The crane's lift reducer needs a flat bed on top of the bridge. With its motor it weighs about 670 kg. Its foot is 650 mm across the bridge's length axis x, 800 mm along y and 36 mm thick, with holes for four M24 bolts at 560 (x) by 660 (y), about the foot's centre. Under it, along y, lie two welded box beams 140 mm wide and 1,100 mm long, centred at x = ±280, directly below the bolt rows. The oil drain is under the middle of the reducer. The output shafts lie along x, and their peak torque of 8.9 kN m tries to tip the reducer about that axis. The shafts must line up with couplings on both sides, so the foot may not rock. Indoors; 12 a year.

The beams block access for nuts, so the bed itself takes the M24 threads. That sets its thickness: 28 mm plate, less 2 mm milled off the seat, leaves 26 mm, just over one bolt diameter. Peak torque pulls 8.9 / 0.66 = 13.5 kN on one row, under 7 kN a bolt.

Welding to the beams distorts the plate, so the seat is milled and the holes are tapped afterwards. By then the beams' top walls, 6 mm thick, close the holes from below, so drill and tap run on through them: a tap that stopped at the wall would lose two pitches to its lead and leave only some 20 mm of full thread. The model doesn't have this yet: it still has plain 24 mm holes, through the plate alone. The seat is 660 mm wide, 5 mm more than the foot on each side, and runs the full 860 mm length so that the cutter passes straight through.

The plate is 780 mm wide and reaches 40 mm past each beam for the outer weld. A window of 360 x 480 mm with 60 mm corners lies between the beams and opens the way to the drain. The blank is plasma-cut S355, and its outer edges are broken 0.3 mm for the hands that service the drive. Milling 2 mm off the seat cuts that break away at the seat's ends, and a hand reaches through the window to the drain: so the window's edges and the seat's ends are broken 0.3 mm too, once the seat is milled.

The model, in CadQuery:

```python
"""Drive bed."""

import cadquery as cq

EDGE_BREAK, SKIM = 0.3, 2  # on cut edges that a hand meets; depth of a seat that is milled after welding
REDUCER_BOLTS = (560, 660)
DRIVE_BED = (780, 860, 28)  # length, width, thickness
BED_SEAT, BED_WINDOW = 660, (360, 480)  # milled in the welded girder; under the reducer's oil drain

length, width, thickness = DRIVE_BED

bed = (
    cq.Workplane("XY")
    .box(length, width, thickness)
    .faces("|Z")
    .edges()
    .chamfer(EDGE_BREAK)
    .faces(">Z")
    .workplane()
    .rarray(*REDUCER_BOLTS, 2, 2)
    .hole(24)
)
window = (
    cq.Workplane("XY")
    .box(*BED_WINDOW, thickness)
    .edges("|Z")
    .fillet(60)
)
bed = bed.cut(window)

# The seat's profile along the bed, with its ends broken
end, top = width / 2, thickness / 2
floor = top - SKIM
seat = (
    cq.Workplane("YZ")
    .polyline([
        (-end, top),
        (-end, floor - EDGE_BREAK),
        (-end + EDGE_BREAK, floor),
        (end - EDGE_BREAK, floor),
        (end, floor - EDGE_BREAK),
        (end, top),
    ])
    .close()
    .extrude(BED_SEAT / 2, both=True)
)
bed = bed.cut(seat)

# Once the seat is milled, the window's edges are broken too
result = (
    bed.edges("not |Z")
    .filter(lambda e: abs(e.Center().x) < BED_WINDOW[0] / 2 + 1 and abs(e.Center().y) < BED_WINDOW[1] / 2 + 1)
    .chamfer(EDGE_BREAK)
)
```
